Under the rear end of a telescopic boom, two lugs hold the foot of the actuator that pushes its sections out; this part brings their force into the boom. The boom is a box 110 mm wide with 4 mm walls and 12 mm outside corner radii. Taking its rear end as datum, the lugs' roots run from 8 to 79 mm forward, each lug is 10 mm thick, and they are centred 21 mm to either side of the middle. The actuator's pin lies 71 mm below the boom's floor and is loaded with 32 kN along the boom, and with 36 kN at the actuator's peak. Yearly need: 60. It works outdoors.

The actuator pushes 71 mm below the floor, so it also tries to peel the lugs off with 36 kN x 0.071 m = 2.6 kN m. Welded straight to the 4 mm floor, the lugs would bend it between the side walls.

A 12 mm S355 plate goes between. Per millimetre of length it has (12 / 4) squared, or nine times, the floor's bending strength. At 102 mm wide its edges lie under the boom's rounded corners, close to the side walls, so most of the load enters the walls instead of the middle of the floor. From 8 mm inside each edge the boom's corner curves away from the plate, which leaves a groove 3 mm high at the edge; the weld along each side has to fill it.

It is 150 mm long and runs 74 mm ahead of the lugs, which spreads the peeling force. It starts 3 mm inside the boom's end. The corners are rounded to 6 mm, so that the weld can run round them. It is laser cut, needs no machining and is coated with the boom.

The part in FreeCAD (millimetres):

```python
"""Heel plate. x runs forward along the boom, from a point 138 mm ahead of its rear end; z = 0 is the underside of its floor, and the plate lies below."""

import FreeCAD as App
import Part
from FreeCAD import Vector

BOOM_T = 4
OUTER = dict(rear=-138, front=1106, width=110, depth=160)
HEEL_PLATE = (-135, 15, 12)


rear, front, thick = HEEL_PLATE
half_width = OUTER["width"] / 2 - BOOM_T

plate = Part.makeBox(front - rear, 2 * half_width, thick, Vector(rear, -half_width, -thick))
corners = [e for e in plate.Edges if e.BoundBox.ZLength > thick / 2]
plate = plate.makeFillet(6, corners)

result = plate
Part.show(result)
```
